A two-part hinge pin in a posable robot leg needs its open half, which takes the head end of the M4 clamp screw and passes a 210 N pull into the fork's cheek. It must house a 9 mm washer 0.8 mm thick, three 8 mm disc springs 1.35 mm high together and a screw head 7 mm across and 4 mm high, and receive a screwed cap with a 9.2 mm core, a 10.4 × 1.5 mm right-hand thread with 45° flanks and a spigot 3 mm long, whose shoulder stops 22 mm from the hinge's middle. Outside, it runs in a lug's 10 mm bore and seats in the cheek, where a 90° cone opens from 10 mm at 14 mm out to a 12.8 mm hole; the other half ends 1 mm short of the middle, printed diameters scatter by 0.3 mm, and the yearly need is 300.

The pull runs from washer to cone, so I put the washer's floor 16 mm out, just beyond the cone. The washer bears 210 N / 47.7 mm² = 4.4 MPa there. The journal is 9.7 mm and the head 12.5 mm, each with 0.3 mm of play. The tip stops 1 mm short of the middle, which keeps the two halves apart.

A 9.5 mm bore from the floor to the mouth at 22 mm takes washer and springs. The stack ends at 16 + 0.8 + 1.35 + 4 = 22.15 mm, so the screw's head stands 0.15 mm proud, and the cap must be hollow.

The thread is cut to 10.7 mm, 0.3 mm over the cap's. That leaves a 0.9 mm wall outside it, enough for a cap that carries no load and is turned home lightly, with a small screwdriver in its rim.

It is printed solid in PETG on its tip, for a round journal and a clean washer seat. Layers of 0.15 mm keep the thread's flanks smooth.

The model, in build123d:

```python
"""Pin sleeve. The open half of a hinge pin, along z, which holds washer, disc springs and screw head. Origin at the hinge's middle."""

from build123d import *

LEAD_IN = 0.5  # at the sleeve's tip and at the mouth of its bore
PIN_D = 12.5
PIN_PLAY = 0.3  # on the diameter, in cheek and lug
BORE = 10  # through cheeks and lug
JOURNAL_D = BORE - PIN_PLAY
TIP_X = 1  # the halves stop short of each other, so the screw's whole pull goes through the cheeks
SEAT_X = 14  # where the 90 degree seat in a cheek meets the bore
FLOOR_X = 16  # where the washer bears
SCREW_HOLE = 4.5  # ISO 273 medium clearance
CAP_X = 22  # it stops on the sleeve here, inside the cheek
CAP_PITCH = 1.5
CAP_TURNS = 2
CAP_THREAD_H = 0.6  # with 45 degree flanks, which print without support
SLEEVE_BORE = 9.5
ON_FLOOR = (Align.CENTER, Align.CENTER, Align.MIN)


def seat_x(diameter):
    """How far from the hinge's middle the 90 degree seat has this diameter."""
    return SEAT_X + (diameter - BORE) / 2


def half_pin(end):
    """Journal, countersunk head and screw hole along z, from the tip to that end."""
    journal, head = JOURNAL_D / 2, PIN_D / 2
    with BuildPart() as half:
        with BuildSketch(Plane.XZ):
            Polygon((0, TIP_X), (journal - LEAD_IN, TIP_X), (journal, TIP_X + LEAD_IN), (journal, seat_x(JOURNAL_D)),
                    (head, seat_x(PIN_D)), (head, end), (0, end), align=None)
        revolve(axis=Axis.Z)
        Cylinder(SCREW_HOLE / 2, FLOOR_X, align=ON_FLOOR, mode=Mode.SUBTRACT)
    return half.part


def thread_turn(core):
    """One turn of the cap's thread, rising from z = 0 on a core of that diameter."""
    crest, flat = core / 2 + CAP_THREAD_H, CAP_PITCH / 2 - CAP_THREAD_H
    flank = CAP_THREAD_H + flat / 3  # it runs on into the core
    with BuildPart() as turn:
        with BuildLine():
            Helix(CAP_PITCH, CAP_PITCH, crest)
        with BuildSketch(Plane.XZ):
            Polygon((crest - flank, -flat / 2 - flank), (crest, -flat / 2),
                    (crest, flat / 2), (crest - flank, flat / 2 + flank), align=None)
        sweep(is_frenet=True)
    return turn.part


with BuildPart() as sleeve:
    add(half_pin(CAP_X))
    with Locations((0, 0, FLOOR_X)):
        Cylinder(SLEEVE_BORE / 2, CAP_X - FLOOR_X, align=ON_FLOOR, mode=Mode.SUBTRACT)
    chamfer(sleeve.faces().sort_by(Axis.Z)[-1].inner_wires()[0].edges(), LEAD_IN)
    # Thread for the cap, from a turn below its tip out through the mouth
    with Locations([(0, 0, CAP_X - k * CAP_PITCH) for k in range(CAP_TURNS + 2)]):
        add(thread_turn(SLEEVE_BORE), mode=Mode.SUBTRACT)

result = sleeve.part
```
